Front panel of a mains hi-fi tuner, 30,000 a year. Millimetres from middle, front face and shelf: x, depth, z.

It fills z 15 to 85 between plastic end cheeks 426 apart. Through it pass:
- window 190×30 at −74, 58; power button 23×13 at −190, 61.5; knob 48 across at 159, 52
- keys 10.5×5 at 37.5 to 95.5 by 14.5, and 14×5 at 115, z 69 and 58.5
- keys 14×6.5 at −160, −145, −130, z 31
- keys 10.5×4.5 at −40 to 3.5 by 14.5, z 29.5
- keys 17.2×14 at 43, 61.2, 79.4, 114, z 33.5

Behind, four barbs of the key carrier end at depth 23.1, z 82 to 82.9. The chassis floor's underside is z 17, with M3 threads at depth 29, x −135, 0, 135. The 0.8 cover starts at depth 25.2, top z 85, and carries 50 N. Storage falls to −15 °C.

Flanges, catch and cover ledge all run the full width, so one extrusion gives them: aluminium 6063-T6 with 2 mm walls, sawn to 424.2 mm and black anodised. That leaves 0.9 mm at each cheek for the saw, the moulding and the plastic's greater shrinkage in the cold.

The top flange has a 0.8 mm lip at depth 23.3, just behind the barbs. Beyond it a ledge at z 84.2 reaches 3.8 mm under the cover. The bottom flange runs back to depth 34, under the chassis floor, with a tapered edge to lead it in. Its middle screw hole is 3.1 mm and locates the panel; the outer two are 3.4 mm.

The 22 openings are milled, all but the knob's with 2 mm corners. Keys and button have 0.6 mm of play, the window 0.25 mm, the knob 0.75 mm. The three keys at the far left, 1 mm apart, share one opening, and so do the first three large keys. A shallow hollow band crosses the lower half, its wall still 2 mm. Bevels of 30° lie over the window and the large keys.

The part in FreeCAD (millimetres):

```python
"""Front panel."""

import math
import FreeCAD as App
import Part
from FreeCAD import Vector

WIDTH = 430
BOTTOM, TOP = 15, 85
FRONT_DEPTH = 25  # panel and cheeks, back to the cover's seam
WALL = 2
SHEET = 0.8  # steel, bent at an inside radius of one thickness
M3_CLEAR = 3.4
CHEEK, END_GAP = 2, 0.9  # the gaps take up the scatter of saw and mould, and 40 K of cold
PANEL_HALF = WIDTH / 2 - CHEEK - END_GAP
EDGE_R = 1
BAND_Z, BAND_H, BAND_DEPTH = 36, 26, 2.5  # the hollow band
BAND_R = BAND_H**2 / 8 / BAND_DEPTH + BAND_DEPTH / 2
LIP_Y, LIP, LEDGE = 23.3, 0.8, 4  # catch under the top flange, and the ledge that carries the cover
SOLE, SOLE_NOSE, SOLE_EASE = 34, 1.5, 0.5  # depth of the bottom flange, and the lead-in at its edge
PANEL_SCREWS = [(x, 29) for x in (-135, 0, 135)]
PANEL_HOLES = (M3_CLEAR, 3.1, M3_CLEAR)  # the middle screw is the datum of both panel and base
OPENING_R, PLAY = 2, 0.6  # the openings are milled, not punched
BEVEL = 30  # slope of the brows over window and menu keys
# window, keys and openings: x, z, width, height
WINDOW = (-74, 58, 190, 30)
WINDOW_PLAY = 0.25
POWER = (-190, 61.5, 23, 13)
KNOB_X = 159
KNOB_Z = 52
KNOB_HOLE = 49.5
KEY_PITCH, RDS_PITCH, MENU_PITCH, KEY_GAP = 14.5, 15, 18.2, 1
ROWS = (69, 58.5)  # height
PRESET_KEYS = [(x, z, w, 5) for z in ROWS
               for x, w in (*[(37.5 + i * KEY_PITCH, 10.5) for i in range(5)], (115, 14))]  # five digits, then tuning mode or shift
RDS_KEYS = [(-160 + i * RDS_PITCH, 31, RDS_PITCH - KEY_GAP, 6.5) for i in range(3)]  # traffic, news, display
BAND_KEYS = [(-40 + i * KEY_PITCH, 29.5, 10.5, 4.5) for i in range(4)]  # aerial, FM mode, band, memory
MENU_KEYS = [(x, 33.5, MENU_PITCH - KEY_GAP, 14)
             for x in (*[43 + i * MENU_PITCH for i in range(3)], 114)]  # menu, return, enter, direct


def around(keys):
    """The panel opening that a row of keys shares."""
    first, z, w, h = keys[0]
    last = keys[-1][0]
    return (first + last) / 2, z, last - first + w + 2 * PLAY, h + 2 * PLAY


WINDOW_OPENING = (*WINDOW[:2], WINDOW[2] + 2 * WINDOW_PLAY, WINDOW[3] + 2 * WINDOW_PLAY)
MENU_OPENINGS = [around(MENU_KEYS[:3]), around(MENU_KEYS[3:])]
OPENINGS = [WINDOW_OPENING, around([POWER]), *MENU_OPENINGS, around(RDS_KEYS), *[around([k]) for k in PRESET_KEYS + BAND_KEYS]]
BROWS = [(x - w / 2 + inset, x + w / 2 - inset, z + h / 2 - 1, tip)
         for (x, z, w, h), inset, tip in ((WINDOW_OPENING, 3.5, 2.2), *[(o, 5, 4.2) for o in MENU_OPENINGS])]
BASE_Y = 8  # front of the key carrier's wall
FLOOR_Z = BOTTOM + WALL  # underside of the chassis floor


def profile(y, z):
    """A point in the plane of the panel's section, at its left end: its axes are y and z."""
    return Vector(-PANEL_HALF, y, z)


under, band_y = TOP - WALL, BAND_DEPTH - BAND_R
length = Vector(2 * PANEL_HALF, 0, 0)
outline = [profile(y, z) for y, z in [
    (0, BOTTOM), (SOLE - SOLE_NOSE, BOTTOM), (SOLE, BOTTOM + SOLE_EASE), (SOLE, FLOOR_Z - SOLE_EASE), (SOLE - SOLE_NOSE, FLOOR_Z),
    (WALL, FLOOR_Z), (WALL, under), (LIP_Y, under), (LIP_Y, under - LIP),
    (FRONT_DEPTH + LEDGE - 2, under - LIP), (FRONT_DEPTH + LEDGE, under), (FRONT_DEPTH + LEDGE, TOP - SHEET),
    (FRONT_DEPTH, TOP - SHEET), (FRONT_DEPTH, TOP), (0, TOP),
]]
panel = Part.Face(Part.makePolygon(outline + outline[:1])).extrude(length)
front_edges = [e for e in panel.Edges if e.BoundBox.XLength > PANEL_HALF and e.BoundBox.YMax < 0.01]
panel = panel.makeFillet(EDGE_R, front_edges)

# the band: a bulge behind the wall, hollowed from the front
half_chord = math.sqrt((BAND_R + WALL) ** 2 - (EDGE_R - band_y) ** 2)
low, high = profile(EDGE_R, BAND_Z - half_chord), profile(EDGE_R, BAND_Z + half_chord)
arc = Part.Arc(low, profile(BAND_DEPTH + WALL, BAND_Z), high).toShape()
chord = Part.LineSegment(high, low).toShape()
bulge = Part.Face(Part.Wire([arc, chord])).extrude(length)
hollow = Part.makeCylinder(BAND_R, 2 * PANEL_HALF, profile(band_y, BAND_Z), Vector(1, 0, 0))
panel = panel.fuse(bulge).cut(hollow)

for x, z, w, h in OPENINGS:
    opening = Part.makeBox(w, BASE_Y, h, Vector(x - w / 2, 0, z - h / 2))
    corners = [e for e in opening.Edges if e.BoundBox.YLength > BASE_Y / 2]
    panel = panel.cut(opening.makeFillet(OPENING_R, corners))
panel = panel.cut(Part.makeCylinder(KNOB_HOLE / 2, BASE_Y, Vector(KNOB_X, 0, KNOB_Z), Vector(0, 1, 0)))

for x0, x1, z, tip in BROWS:
    reach = tip / math.tan(math.radians(BEVEL))
    for x in (x0, x1):
        end = Part.makeCone(reach, 0, tip, Vector(x, 0, z), Vector(0, 1, 0))
        end.rotate(Vector(x, 0, z), Vector(0, 1, 0), 90)  # seam down, into the opening
        panel = panel.cut(end)
    triangle = [Vector(x0, 0, z - reach), Vector(x0, tip, z), Vector(x0, 0, z + reach)]
    brow = Part.Face(Part.makePolygon(triangle + triangle[:1])).extrude(Vector(x1 - x0, 0, 0))
    panel = panel.cut(brow)

for (x, y), d in zip(PANEL_SCREWS, PANEL_HOLES):
    panel = panel.cut(Part.makeCylinder(d / 2, WALL, Vector(x, y, BOTTOM)))

result = panel.removeSplitter()
Part.show(result)
```
